Please design the body of a small air slide, 3,000 a year. Datum: x from the table's centre line, y from the rear face, z from the underside.

- Bracket: M4 screws at x 0, y 32, 42, 52, with 7 mm sleeves 1.6 deep.
- Rails: two, 2.6 x 5 x 64.4, bonded, backs at x ±16.3, centred at z 22.5. The table presses down with 930 N, 23 N/mm on a rail at worst.
- Between them run a carriage (belly z 18.5) and a stop leg (x -12.8 to 4, down to z 8.6).
- Cylinder: 12 mm piston at x 17, z 10.5, 8 bar. M14x1 cap in front, on a cone from y 50.1; 13 x 1 flange behind. Front air enters from the rear at (7.5, 7.5) and reaches the bore at y 36.2.
- Rear cover: M3 at (-15.1, 3.7), (24.8, 3.7), (8.4, 15.4); 3 mm dowel at (-8, 4).
- Counter stop: 10.5 x 16.6 x 7.8 deep in the -x side at y 16.7, M4 at z 4.6, 500 N forward.
- Two 4 mm C-slot switches beside the bore.

Stay below z 27.

Channel, rail seats, switch slots and outline run the full 65 mm, so the body is an extrusion in 6063-T6, machined where fits matter. The bore is honed and the whole anodised, which gives the seals a hard surface.

The channel is deep on one side for the stop leg, with its floor at z 8, and steps up to z 18 over the cylinder. The screw heads sink 2 mm into that floor.

Each rail stands on its seat's floor and against two lands. The seat is 5.1 mm high, so 0.1 mm of adhesive fills the top, and a shallow channel between the lands holds more. At its foot, the thinner wall behind a rail is 2.2 mm: 23 N/mm at 2.5 mm height gives 71 MPa, against a yield of about 170.

Front air runs through a blind 3.2 mm duct and a 2.5 mm cross drilling, whose outer end has a seat for a pressed 3.5 mm ball. The switch slots leave 2.5 mm to the bore. A 30° cone leads the seals in at the rear and seats the cap in front.

The model, in build123d:

```python
"""Housing."""

import math
from build123d import *

BORE_D = 12
PITCH = {2: 0.4, 2.5: 0.45, 3: 0.5, 4: 0.7, 5: 0.8, 8: 1, 14: 1}
TAP_LEAD = 2.5  # pitches that a tap goes past the full thread; each _TAPPED size is full thread
M4_CLEAR, M4_SINK = 4.5, 7.6
SEAT_D = 7
SEAT_DEPTH = 1.6
LEAD, BREAK = 0.3, 0.2  # lead-in, broken edge
POINT = 0.5 / math.tan(math.radians(70))  # length of a drill's point, by diameter
PLAIN_X, TOP_X, DRIVE_X, HEIGHT, EDGE_R = -18.8, 18.5, 28.5, 26.6, 0.5
BORE = (17, 10.5)
SHOULDER_R = 13.4
FLUTE_Z, FLUTE_DEPTH = 24.2, 0.5  # vee groove along the flank on the -x side
CHANNEL_X, FLOOR_Z, HUMP_X, HUMP_Z, CHANNEL_R = 13.6, 8, 4.5, 18, 2
SCORES_X, SCORE_DEPTH = (0.4, 1.2, 2.0), 0.2  # fine lines along the channel's floor
SLOT_D, SLOT_MOUTH, SLOT_R, SLOT_ANGLES = 4.2, 3, 10.6, (70, 42)  # C-slots for 4 mm proximity switches
DUCT = (7.5, 7.5)
DUCT_D = 3.2
HOUSING_L = 65
CROSS_Y, AIR_D = 36.2, 2.5  # cross drilling from the duct to the bore
STOPPER_SEAT = 3.45
STOPPER_DEPTH = 3.8
CAP_THREAD, CAP_TAPPED, CAP_HOLE_L = 14, 9.5, 14
CONE = 30  # lead-in for the seals and seat of the front cap
FLANGE_SEAT_D = 13.2
FLANGE_SEAT_L = 1.1
MOUNTS_Y, MOUNT_SINK = (32, 42, 52), 2  # M4 through holes on the tooling grid
COVER_SCREWS = [(-15.1, 3.7), (24.8, 3.7), (8.4, 15.4)]
COVER_TAPPED = 9
DOWEL = (-8, 4)
DOWEL_D = 3
DOWEL_IN = 5
REAM = 0.2  # left for a reamer, whose drill goes half a millimetre deeper
BALL_Z = 22.5
RAIL_X = 13.7
RAIL_T = 2.6
RAIL_H = 5
BOND_W, BOND = 2, 0.1  # adhesive fills the gap under the seat's lip, and a channel between the two lands that the rail's back lies on
COUNTER_Y, COUNTER_W, COUNTER_H, COUNTER_R, COUNTER_PLAY = 16.7, 10.5, 16.6, 2, 0.05
COUNTER_SCREW_Z = 4.6
COUNTER_T = 7.8
COUNTER_TAPPED = 7.3
COVER_THROUGH = COUNTER_Y - COUNTER_W / 2 + 0.5  # the plain side's cover screw hole runs out into the counter stop's pocket
CAP_HOLE_D = CAP_THREAD - PITCH[CAP_THREAD]
CONE_RUN = 1 / math.tan(math.radians(CONE))
CAP_SEAT_Y = HOUSING_L - CAP_HOLE_L - (CAP_HOLE_D - BORE_D) / 2 * CONE_RUN
UP = (Align.CENTER, Align.CENTER, Align.MIN)
FORWARD, REARWARD, DRIVEWARD, PLAINWARD, DOWNWARD = (-90, 0, 0), (90, 0, 0), (0, 90, 0), (0, -90, 0), (180, 0, 0)


def polar(centre, radius, angle):
    return (centre[0] + radius * math.cos(math.radians(angle)), centre[1] + radius * math.sin(math.radians(angle)))


def at(xz, y, way=FORWARD):
    """A place on a cross section, with its z axis along the slide."""
    return Location((xz[0], y, xz[1]), way)


def section(y=0):
    """The plane of a cross section; extrude by a negative amount to go forward."""
    return Plane.XZ.offset(-y)


def core(thread):
    return thread - PITCH[thread]


def tap_tip(thread, tapped):
    """How deep the tap goes for that much full thread."""
    return tapped + TAP_LEAD * PITCH[thread]


def tap_depth(thread, tapped):
    """How deep the tapping drill goes under a blind thread."""
    return tap_tip(thread, tapped) + 2 * PITCH[thread]


def corners(sketch, *points):
    return [sketch.vertices().sort_by_distance((*p, 0))[0] for p in points]


def turned(*outline):
    """Half section (radius, height) of a round piece."""
    with BuildSketch(Plane.XZ) as half:
        Polygon(*outline, align=None)
    return half.sketch


def hole(*steps, mouth=0, drilled=False):
    """Cutter for a stepped hole (diameter, depth) that goes down from z = 0, with a chamfer at its mouth; a drilled one ends in the drill's point."""
    outline, top = [(0, 0), (steps[0][0] / 2 + mouth, 0)], mouth
    for d, depth in steps:
        outline += [(d / 2, -top), (d / 2, -depth)]
        top = depth
    with BuildPart() as cutter:
        revolve(turned(*dict.fromkeys(outline), (0, -top - drilled * POINT * steps[-1][0])), Axis.Z)
    return cutter.part


def tapped_hole(thread, tapped):
    return hole((thread, tap_tip(thread, tapped)), (core(thread), tap_depth(thread, tapped)), drilled=True)


def flute(x, inward):
    """The three corners of a flank's vee groove, going up."""
    return [(x, FLUTE_Z - FLUTE_DEPTH * 1.4), (x + inward * FLUTE_DEPTH, FLUTE_Z), (x, FLUTE_Z + FLUTE_DEPTH * 1.4)]


def shoulder_z(x, radius):
    return BORE[1] + math.sqrt(radius**2 - (x - BORE[0]) ** 2)


def channel_section(scored=False):
    """The carriage's channel: deep on the plain side, stepped over the bore."""
    with BuildSketch() as channel:
        bends = [(-CHANNEL_X, FLOOR_Z), (HUMP_X, FLOOR_Z), (HUMP_X, HUMP_Z), (CHANNEL_X, HUMP_Z)]
        Polygon((-CHANNEL_X, 2 * HEIGHT), *bends, (CHANNEL_X, 2 * HEIGHT), align=None)
        fillet(corners(channel, *bends), CHANNEL_R)
        if scored:
            with Locations(*[(x, FLOOR_Z) for x in SCORES_X]):
                RegularPolygon(SCORE_DEPTH, 4)
    return channel.sketch


def housing_section():
    """The housing's outline, over channel and switch slots."""
    foot, crown = (DRIVE_X, shoulder_z(DRIVE_X, SHOULDER_R)), (TOP_X, shoulder_z(TOP_X, SHOULDER_R))
    with BuildSketch() as outline:
        with BuildLine():
            Polyline(crown, (TOP_X, HEIGHT), (PLAIN_X, HEIGHT), *flute(PLAIN_X, 1)[::-1], (PLAIN_X, 0), (DRIVE_X, 0), foot)
            RadiusArc(foot, crown, -SHOULDER_R)
        make_face()
        fillet(corners(outline, (TOP_X, HEIGHT), (PLAIN_X, HEIGHT)), EDGE_R)
        chamfer(corners(outline, (PLAIN_X, 0), (DRIVE_X, 0)), LEAD)
    return outline.sketch


def grooves_section():
    """Channel and switch slots, as extruded."""
    with BuildSketch() as grooves:
        add(channel_section(scored=True))
        for angle in SLOT_ANGLES:
            with Locations(Location(polar(BORE, SLOT_R, angle), angle)):
                Circle(SLOT_D / 2)
                Rectangle(SLOT_D, SLOT_MOUTH, align=(Align.MIN, Align.CENTER))
    return grooves.sketch


def counter_section(play=0):
    """The counter stop's face in the plain side, (along, up), and with play its pocket."""
    with BuildSketch() as face:
        with Locations((0, 0 if play else 2 * COUNTER_PLAY)):
            Rectangle(COUNTER_W + 2 * play, COUNTER_H + 3 * play, align=(Align.CENTER, Align.MIN))
        fillet(face.vertices().group_by(Axis.Y)[-1], COUNTER_R + play)
    return face.sketch


with BuildPart() as housing:
    extrude(section() * housing_section(), -HOUSING_L)
    chamfer(housing.faces().filter_by(Axis.Y).edges(), BREAK)
    with BuildSketch(section()):
        add(grooves_section())
        with Locations(BORE):
            Circle(BORE_D / 2)
        with Locations((0, BALL_Z + BOND / 2)):
            Rectangle(2 * (RAIL_X + RAIL_T), RAIL_H + BOND)  # rail seats
        with Locations((0, BALL_Z)):
            Rectangle(2 * (RAIL_X + RAIL_T + BOND), BOND_W)
    extrude(amount=-HOUSING_L, mode=Mode.SUBTRACT)
    # rear end: duct, cap seat, cover screws, dowel
    with Locations(at(DUCT, 0, REARWARD)):
        add(hole((DUCT_D, CROSS_Y + AIR_D / 2), drilled=True), mode=Mode.SUBTRACT)
    with Locations(at(BORE, 0, REARWARD)):
        add(hole((FLANGE_SEAT_D, FLANGE_SEAT_L)), mode=Mode.SUBTRACT)
    with Locations(at(BORE, FLANGE_SEAT_L)):
        Cone(BORE_D / 2 + LEAD, BORE_D / 2, LEAD * CONE_RUN, align=UP, mode=Mode.SUBTRACT)
    with Locations(*[at(p, 0, REARWARD) for p in COVER_SCREWS]):
        add(tapped_hole(3, COVER_TAPPED), mode=Mode.SUBTRACT)
    with Locations(at(COVER_SCREWS[0], 0, REARWARD)):
        add(hole((core(3), COVER_THROUGH)), mode=Mode.SUBTRACT)
    with Locations(at(DOWEL, 0, REARWARD)):
        add(hole((DOWEL_D, DOWEL_IN), (DOWEL_D - REAM, DOWEL_IN + 0.5), mouth=LEAD), mode=Mode.SUBTRACT)
    # front end: the cap's thread and seat
    with Locations(at(BORE, HOUSING_L)):
        add(hole((CAP_THREAD, tap_tip(CAP_THREAD, CAP_TAPPED)), (CAP_HOLE_D, CAP_HOLE_L)), mode=Mode.SUBTRACT)
    with Locations(at(BORE, CAP_SEAT_Y)):
        Cone(BORE_D / 2, CAP_HOLE_D / 2, HOUSING_L - CAP_HOLE_L - CAP_SEAT_Y, align=UP, mode=Mode.SUBTRACT)
    # drive side: the cross drilling and the seat of its ball
    with Locations(Location((DRIVE_X, CROSS_Y, DUCT[1]), DRIVEWARD)):
        add(hole((STOPPER_SEAT, STOPPER_DEPTH), (STOPPER_SEAT - REAM, STOPPER_DEPTH + 0.5), mouth=BREAK), mode=Mode.SUBTRACT)
        add(hole((AIR_D, DRIVE_X - DUCT[0]), drilled=True), mode=Mode.SUBTRACT)
    # mounting holes
    with Locations(*[Location((0, y, 0), DOWNWARD) for y in MOUNTS_Y]):
        add(hole((SEAT_D, SEAT_DEPTH), (M4_CLEAR, FLOOR_Z), mouth=BREAK), mode=Mode.SUBTRACT)
    with Locations(*[(0, y, FLOOR_Z - MOUNT_SINK) for y in MOUNTS_Y]):
        Cylinder(M4_SINK / 2, HEIGHT, align=UP, mode=Mode.SUBTRACT)
    # counter stop's pocket
    extrude(Plane((PLAIN_X, COUNTER_Y, 0), x_dir=(0, 1, 0), z_dir=(1, 0, 0)) * counter_section(COUNTER_PLAY), COUNTER_T, mode=Mode.SUBTRACT)
    with Locations(Location((PLAIN_X + COUNTER_T, COUNTER_Y, COUNTER_SCREW_Z), PLAINWARD)):
        add(tapped_hole(4, COUNTER_TAPPED), mode=Mode.SUBTRACT)

result = housing.part
```
